Two identical pieces of this kind, one facing forward and one back, close on each other to form the head of a toy robot, held by an M4 screw at each temple on one sideways axis that also carries the ears. Measured from each piece's own middle, the front one carries two round eyes, 9.8 mm across, on M4 screws 6.25 mm to either side, and the rear one an upright strip on an M4 screw in the middle. The eye nuts, 7 mm across flats, are held from inside by a spanner 10 mm wide before the head is closed, and a screwdriver must later pass down through the hollow head; the head weighs about 26 g, and 60,000 pieces are needed a year.

A U with three holes in its base and one in each leg serves as face and as back of the head, so one die makes both. The two are set one sheet thickness apart sideways, and their legs lap.

The width follows from the spanner. At 24 mm over the legs, an eye nut's axis is 12 − 0.75 − 6.25 = 5 mm from the leg, half the spanner's width. A height of 13 mm frames the eyes with 1.6 mm above and below.

The temple holes lie 9.5 mm from the base's outer face, which makes the closed head 19 mm deep and leaves its middle open to the driver. The legs end in a 6.5 mm radius about their holes, 16 mm from the base, and so stop 1.5 mm short of the other piece's bends.

It is 0.75 mm steel DC01, made in a progressive die, tumbled and nickel plated.

CAD program (CadQuery, mm):

```python
"""Brow."""

import cadquery as cq

HOLE = 4.2
T = 0.75  # every sheet piece, gauge
BEND_R = T
BROW_W, BROW_H, BROW_REACH = 24, 13, 9.5  # round-ended legs and room for the spanner at the eye nuts
EYE_X = 6.25

inside = (
    cq.Workplane("XY", origin=(0, 0, T))
    .box(BROW_W - 2 * T, 2 * BROW_H, 2 * BROW_REACH, centered=(True, True, False))
    .edges("|Y and <Z")
    .fillet(BEND_R)
)

result = (
    cq.Workplane("YZ")
    .moveTo(-BROW_H / 2, 0)
    .lineTo(BROW_H / 2, 0)
    .lineTo(BROW_H / 2, BROW_REACH)
    .threePointArc((0, BROW_REACH + BROW_H / 2), (-BROW_H / 2, BROW_REACH))
    .close()
    .extrude(BROW_W / 2, both=True)
    .edges("|Y and <Z")
    .fillet(BEND_R + T)
    .cut(inside)
    .faces("<Z")
    .workplane(origin=(0, 0, 0))
    .pushPoints([(-EYE_X, 0), (0, 0), (EYE_X, 0)])
    .hole(HOLE)
    .faces(">X")
    .workplane(origin=(0, 0, BROW_REACH))
    .hole(HOLE)
)
```
